Between a motor shaft's shoulder and its rear bearing there is a 3.5 mm space, and a part is needed to pass thrust across it. The journal is 12.002 to 12.010 mm. The shoulder is 13.97 mm across with a 0.3 mm chamfer. The 6201 bearing's inner ring is 18.4 mm across with 0.6 mm corners, and its stationary outer ring begins at 19 mm. Thrust reaches 317 N, and the part turns with the shaft at up to 1,500 rpm. A magnetised rotor ends 1 mm in front of the shoulder, and its flux should not be led to the bearing. Production takes 3,000 a year.

The shoulder alone could not support the bearing: its face ends at 13.4 mm, and the inner ring's corner only stops at 13.2 mm. A plain ring 17 mm across gives the bearing a broad face and stays 1 mm a side clear of the stationary ring.

Brass C360 is not magnetic, so the rotor's flux still has to cross the whole space to the bearing. It also turns quickly from bar, and the ring is faced to its 3.5 mm length after parting.

The bore is 12.03 mm, a close sliding fit on the journal. All edges have 0.3 mm chamfers. The smallest contact is at the shaft's shoulder, between 12.63 and 13.37 mm: 15 mm², so 317 N gives 21 MPa, which brass carries easily.

CAD program (CadQuery, mm):

```python
"""Bearing bush."""

import cadquery as cq

CAN_H = 39                                      # from the motor's bottom up to the shoulder of the cap that holds the rear bearing
STACK_Z = 56
REAR_SEAT = 3.5
BEARING_W = 10
BUSH_D, BUSH_BORE, BUSH_L = 17, 12.03, STACK_Z - CAN_H - REAR_SEAT - BEARING_W
outside = BUSH_D
bore = BUSH_BORE
height = BUSH_L
edge = 0.3

result = (
    cq.Workplane("XY")
    .circle(outside / 2)
    .circle(bore / 2)
    .extrude(height)
    .edges("%CIRCLE")
    .chamfer(edge)
)
```
